Three plastic gears in a toy's gearbox each need a pin that turns with the gear and runs in the case. One pin is to serve all three, so 300,000 are used a year.
- The pin's ends run in blind holes moulded in two acetal half cases. The floors of the holes are 28.4 mm apart.
- At the worst gear the mouths of the holes are 23.8 mm apart. The hole nearer the load is 1.9 mm deep, with a 0.4 mm lead-in.
- Worst load: 15 N at 1.7 mm and 5 N at 4.6 mm from that mouth, at 220 rpm. The fastest gear turns at 2,400 rpm with far less load.
- The smallest gear has a tooth root 4.1 mm across, and its bore is made to suit the pin.
- The gears are pressed on by hand tools, and the case is closed over the pins unseen.

I take 2 mm steel wire. If both loads pull the same way, the pin bends with about 55 N mm, and 55/0.785 = 70 MPa is easy for soft C10C. A thinner pin would also carry that, but the acetal holes matter too: between the hole's lead-in and the pin's chamfer only 1 mm bears, and 17 N on 2 × 1 mm is 8.5 MPa. I don't want more in a moulded bearing. At 2 mm the smallest gear still keeps 1 mm between its bore and its tooth root.

The length is 28 mm, which leaves 0.2 mm at each end, so the closed case never clamps the pin. Both ends have a 0.3 mm chamfer. It starts the pin in the gear's bore without shaving the plastic, and lets it find the hole in the second half of the case. At 300,000 a year the pins are cut and formed from coil on a heading machine, which wastes almost nothing.

CAD program (CadQuery, mm):

```python
"""Gear pin."""

import cadquery as cq

PIN_CHAMFER = 0.3
GEAR_PIN_D = 2
GEAR_PIN_X = (-13.2, 14.8)

d = GEAR_PIN_D
length = GEAR_PIN_X[1] - GEAR_PIN_X[0]

result = (
    cq.Workplane("XY")
    .circle(d / 2)
    .extrude(length / 2, both=True)
    .faces("<Z or >Z")
    .edges()
    .chamfer(PIN_CHAMFER)
)
```
